At each end of a turning wire grill basket a short axle must be joined to the end wall, and this is the piece between them, 100,000 a year. Measured from the axle's axis, the wall has four upright 2 mm stainless wires at 7.85 and 23.55 mm to either side, straight from 18 mm below to 22 mm above; the axle is a 5 mm square bar with a 4.4 mm round tenon, riveted on the basket's side into a head 7 mm across and 0.8 mm high, which is then TIG welded to this piece to carry the torque. It passes 0.3 N·m of torque and 520 N·mm of bending into the uprights, at 230 °C and in hot fat.

A flat plate against round wires would touch along four long lines, where welding current spreads and welds poorly. I press two ribs across it, 0.8 mm high and 16 mm apart, so that they meet the uprights at eight small crossings.

Bending of 520 N·mm over the 16 mm is 33 N, or about 8 N a weld. The torque adds about 2.5 N at the outer ones.

The plate is 304 strip, 1.2 mm thick, so it welds to the wires and survives fat and washing. It is 51 mm wide, which covers the outer uprights by about 1 mm, and 24 mm high. The ribs begin 5.7 mm from the axis, so the 7 mm rivet head sits on flat metal. The 4.6 mm hole gives the tenon 0.2 mm of play.

A compound die pierces and blanks it, a second press step forms the ribs, and tumbling takes off the burr. The corners have a 1 mm radius.

The part in CadQuery (millimetres):

```python
"""End plate. Outer face on z = 0; the two welding ribs rise toward the basket."""

import cadquery as cq

PLATE_W, PLATE_H, PLATE_T, PLATE_R = 51, 24, 1.2, 1
RIB_PITCH, RIB_H, RIB_R = 16, 0.8, PLATE_T
HOLE_D = 4.6


def ribbed_face(level, half_height):
    """One face of the plate in section: level 0 is the outside, PLATE_T the inside."""
    root_r, crest_r = RIB_R + PLATE_T - level, RIB_R + level
    both = root_r + crest_r
    half = (both**2 - (both - RIB_H) ** 2) ** 0.5
    flank, flank_z = half * crest_r / both, level + RIB_H * root_r / both
    face = cq.Workplane("YZ").moveTo(-half_height, level)
    for y in (-RIB_PITCH / 2, RIB_PITCH / 2):
        face = (
            face.lineTo(y - half, level)
            .tangentArcPoint((y - flank, flank_z), relative=False)
            .threePointArc((y, level + RIB_H), (y + flank, flank_z))
            .tangentArcPoint((y + half, level), relative=False)
        )
    return face.lineTo(half_height, level)


def ribbed_section(level, half_height, back):
    """What lies between that face and a flat back."""
    return (
        ribbed_face(level, half_height)
        .lineTo(half_height, back)
        .lineTo(-half_height, back)
        .close()
    )


plate = (
    ribbed_section(PLATE_T, PLATE_H / 2, -PLATE_T)
    .extrude(PLATE_W / 2, both=True)
    .cut(ribbed_section(0, PLATE_H / 2, -PLATE_T).extrude(PLATE_W / 2, both=True))
    .edges("|Z")
    .fillet(PLATE_R)
    .cut(cq.Workplane("XY").circle(HOLE_D / 2).extrude(PLATE_T))
)

result = plate
```
